Design the body tube of an electric cylinder with 240 mm stroke; six are needed.

Datum: the rear end and the axis. A bronze carrier slides inside, 45.88 mm across and 62 mm long, held from turning by a 6 mm key that stands 2.5 mm out toward -x. A housing enters the rear by 3 mm and a cap the front by 13 mm. Each has a 3 mm rubber ring before it, and the carrier stays 1 mm off both. Both ends are fastened by four M6 screws on a 48 mm square.

The cylinder pivots 46 mm from the rear, between fork faces 66.2 mm apart in y. Its two flanged bushes are 17 mm outside, reach 8 mm in, have 1 mm flanges, and must not touch the carrier. Total end play is 0.2 mm.

Magnetic switches for a 5 mm T-slot must slide along the +x side. Grease goes in from +y, 198 mm from the rear, through a port that an M3 screw shuts. Peak thrust is 5,500 N.

Switch slots along the whole length point to an extruded cylinder profile, and stock profile needs no die for six pieces. It is 6063, sawn and faced, with the bore honed to 46 mm and a 6.1 mm keyway broached. Hard anodising protects the sliding surface.

The length adds up: 3 + 3 + 1 at the rear, the 62 mm carrier, 240 of stroke, and 1 + 3 + 13 in front make 326 mm.

The body is 64 mm square, so the walls beside the bore are 9 mm. A bush that reaches in 8 mm stays 1 mm clear of the carrier, and each seat bears 2,750 N / (17 x 8) = 20 MPa at peak. An extruded width varies more than the 0.2 mm of end play, so the two sides that lie in the fork are milled.

Four M6 threads go into each end's corners. The ±x sides have two T-slots each. A port on +y, tapped M3 for its screw, takes the grease. M4 holes run along both y sides.

The model, in FreeCAD:

```python
"""Large barrel."""

import math
import FreeCAD as App
import Part
from FreeCAD import Vector

EDGE = 0.5  # lead-ins and broken edges
COARSE = {2: 0.4, 3: 0.5, 4: 0.7, 5: 0.8, 6: 1, 8: 1.25, 10: 1.5, 12: 1.75}
KEY_PLAY = 0.1  # the carrier's key in the barrel's keyway
SPIGOT = 3  # centres the barrel
HOUSING = 30
OVERRUN = 4
SLOT_MOUTH, SLOT_LIP, SLOT_WIDTH, SLOT_DEPTH = 5, 1, 6.5, 4  # the 5 mm T-slot in which cylinder switches slide to be set
KEY = 6
KEY_STAND = 2.5
GREASE_SCREW = (3, 5)


class LARGE:
    """Sizes of the large cylinder; the barrel uses some of them."""
    side, corner, bore = 64, 5, 46
    slots, slot_faces = (-10, 10), (0, 180)
    tie, tie_at, cap_screw = 6, 24, 6
    case = 40
    nut_length, nose = 36, 12
    pin_bush = (17, 9, 23)
    side_holes, side_hole_pitch, side_hole, side_hole_depth = 5, 44, 4, 5  # tapped, along the barrel's sides


class LARGE_LEG(LARGE):
    barrel, pivot, greased = 326, 116, 142


def sin(degrees):
    return math.sin(math.radians(degrees))


def cos(degrees):
    return math.cos(math.radians(degrees))


def polar(radius, angle, across=0):
    return radius * cos(angle) - across * sin(angle), radius * sin(angle) + across * cos(angle)


def grid(dx, dy):
    return [(i * dx / 2, j * dy / 2) for i, j in ((1, 1), (-1, 1), (-1, -1), (1, -1))]


def tie_holes(s):
    return grid(2 * s.tie_at, 2 * s.tie_at)


def barrel_start(s):
    return s.case + HOUSING


def carrier_middle(s):
    """Of its thread, between the nut's nose and the rod: here lie the key, the magnet and the grease hole."""
    return s.nut_length + s.nose + 1


def grease_height(s):
    """Of the port, from the barrel's rear end."""
    return SPIGOT + OVERRUN + s.greased + carrier_middle(s)


def keyway(s):
    """Its width, and how far its floor lies from the axis."""
    return KEY + KEY_PLAY, s.bore / 2 + KEY_STAND + 0.3


def barrel_outline(s):
    h, points = s.side / 2, []
    for angle in (0, 90, 180, 270):
        points.append(polar(h, angle, s.corner - h))
        for y in s.slots if angle in s.slot_faces else ():
            half = [(h, SLOT_MOUTH / 2), (h - SLOT_LIP, SLOT_MOUTH / 2), (h - SLOT_LIP, SLOT_WIDTH / 2), (h - SLOT_DEPTH, SLOT_WIDTH / 2)]
            points += [polar(x, angle, y - w) for x, w in half] + [polar(x, angle, y + w) for x, w in half[::-1]]
        points.append(polar(h, angle, h - s.corner))
    return points


def side_hole_heights(s, way):
    """On the +y side, the grease port is one of the row."""
    row = [s.pivot - barrel_start(s) + 64 + i * s.side_hole_pitch for i in range(s.side_holes)]
    return [z for z in row if way < 0 or z != grease_height(s)]


def tap_depth(d):
    return 3 * d + 2


def tapped_hole(d, depth, mouth, inward):
    """A blind thread, with its core drilled three pitches deeper."""
    pitch = COARSE[d]
    return [
        Part.makeCylinder(d / 2, depth, mouth, inward),
        Part.makeCylinder(core_drill(d) / 2, depth + 3 * pitch, mouth, inward),
    ]


def core_drill(d):
    return round(d - COARSE[d] + 0.01, 1)


def lead_in(d, mouth, inward):
    """A chamfer on the mouth of a bore."""
    return Part.makeCone(d / 2 + EDGE, d / 2 - EDGE, 2 * EDGE, mouth, inward)


def bore_with_lead_ins(s):
    """Revolved from the -x side, so that its seam falls in the keyway."""
    r, length = s.bore / 2, s.barrel
    half = [(0, 0), (r + EDGE, 0), (r, EDGE), (r, length - EDGE), (r + EDGE, length), (0, length), (0, 0)]
    profile = Part.Face(Part.makePolygon([Vector(-x, 0, z) for x, z in half]))
    return profile.revolve(Vector(0, 0, 0), Vector(0, 0, 1), 360)


s = LARGE_LEG

outline = [Vector(x, y, 0) for x, y in barrel_outline(s)]
part = Part.Face(Part.makePolygon(outline + outline[:1])).extrude(Vector(0, 0, s.barrel))
part = part.cut(bore_with_lead_ins(s))
width, floor = keyway(s)
part = part.cut(Part.makeBox(floor, width, s.barrel, Vector(-floor, -width / 2, 0)))

holes = []
for z, inward, screw in ((0, Vector(0, 0, 1), s.tie), (s.barrel, Vector(0, 0, -1), s.cap_screw)):
    for x, y in tie_holes(s):
        holes += tapped_hole(screw, tap_depth(screw), Vector(x, y, z), inward)
holes.append(Part.makeCylinder(GREASE_SCREW[0] / 2, s.side / 2, Vector(0, s.side / 2, grease_height(s)), Vector(0, -1, 0)))
for way in (1, -1):
    inward = Vector(0, -way, 0)
    mouth = Vector(0, way * s.side / 2, s.pivot - barrel_start(s))  # seat of a pivot bush
    holes.append(Part.makeCylinder(s.pin_bush[0] / 2, s.side / 2, mouth, inward))
    holes.append(lead_in(s.pin_bush[0], mouth, inward))
    for z in side_hole_heights(s, way):
        holes += tapped_hole(s.side_hole, s.side_hole_depth, Vector(0, way * s.side / 2, z), inward)
for hole in holes:
    part = part.cut(hole)

result = part.removeSplitter()
Part.show(result)
```
